The operator steers our manipulator by a tubular handle frame. Inside each outer loop runs a second, thinner grip rail, and small connectors have to hold the two together. Where a connector sits, the tubes run parallel, 36 mm apart between centres: the outer one is 22 mm in diameter, the rail 16 mm. The connector has to slide along both tubes into place before it is fixed.

Count on a 300 N push on the rail along the tubes, all on one connector. Hands work close by, so no corners, and keep within 25 mm of either tube's centre. Four go on each machine, 240 a year.

A flat plate with two holes holds both tubes at their distance and needs no jig for the spacing. It is laser-cut from 6 mm S235, which welds readily to the thin tubes.

The holes are 22.4 and 16.4 mm, 36 mm apart. The 0.4 mm of play lets the plate slide along a drawn tube, yet stays small enough for a neat weld.

The outline is a plain slot shape, 70 × 34 mm, with round ends and no corners to catch a hand. It leaves 5.8 mm of rim round the larger tube and 8.8 mm round the smaller. A 300 N push on the rail bends the plate at the larger hole's edge, 25 mm away: 300 × 25 / (34 × 6² / 6) = 37 MPa.

The model, in build123d:

```python
"""Rail lug."""

from build123d import *

HANDLE_D = 22
RAIL_INSET = 36
RAIL_D = 16
RAIL_LUG_T = 6
RAIL_LUG_RIM = 6
RAIL_LUG_PLAY = 0.4


def through(points, d):
    with Locations(*points):
        Hole(d / 2)


with BuildPart() as lug:
    with BuildSketch():
        with Locations((RAIL_INSET / 2, 0)):
            SlotCenterToCenter(RAIL_INSET, HANDLE_D + 2 * RAIL_LUG_RIM)
    extrude(amount=RAIL_LUG_T)
    Hole((HANDLE_D + RAIL_LUG_PLAY) / 2)
    through([(RAIL_INSET, 0)], RAIL_D + RAIL_LUG_PLAY)

result = lug.part
```
